Design the cover for a satellite antenna on the arm of a survey drone. It keeps rain, knocks and fingers off a copper helix and must not disturb reception at 1.2 to 1.6 GHz.

- The antenna stands on a round base plate of 48 mm. It has a foot 34 mm across and 3 mm high, and a helix 26 mm across that ends 35 mm above the plate.
- On the plate, round the foot, stands a ring of 44.7 mm outside diameter and 2.5 mm height, to locate the cover.
- The cover stays on for life.
- It is outdoors from -20 to 50 °C, and is handled whenever the aircraft is packed.
- Every gram at the end of an arm counts.
- 200 a year.

Reception rules out metal and carbon, so this is a thin plastic cup. Sintered PA12 is tough enough to be handled, lets the signal through, and needs no mould for 200 a year.

The cup is 48 mm across at its foot, flush with the base plate, and tapers to 39 mm over a height of 41 mm. The wall is 1.2 mm at the mouth and hardly more above; the roof is 1.5 mm. Thinner would save little and dent sooner in the hand.

Inside, 4.5 mm remain above the helix and more than 5 mm beside it, so the plastic never touches the copper.

The mouth is 45.6 mm wide. That leaves 0.45 mm a side round the foot of the locating ring, a gap for the adhesive that closes the joint for good. As the wall leans inward, the gap narrows to under 0.2 mm at the ring's top, which centres the cup. The upper edge is rounded to 2 mm.

The model, in FreeCAD:

```python
"""Antenna cup."""

import FreeCAD as App
import Part
from FreeCAD import Vector

CUP_Z = 28
CUP_TOP = 69
CUP_D = 48
CUP_TOP_D = 39
CUP_WALL = 1.2

high = CUP_TOP - CUP_Z
cup = Part.makeCone(CUP_D / 2, CUP_TOP_D / 2, high)
top_edges = [e for e in cup.Edges if e.CenterOfMass.z > high - 0.01]
cup = cup.makeFillet(2, top_edges)
cup = cup.cut(Part.makeCone(CUP_D / 2 - CUP_WALL, CUP_TOP_D / 2 - CUP_WALL, high - CUP_WALL - 0.3))

result = cup
Part.show(result)
```
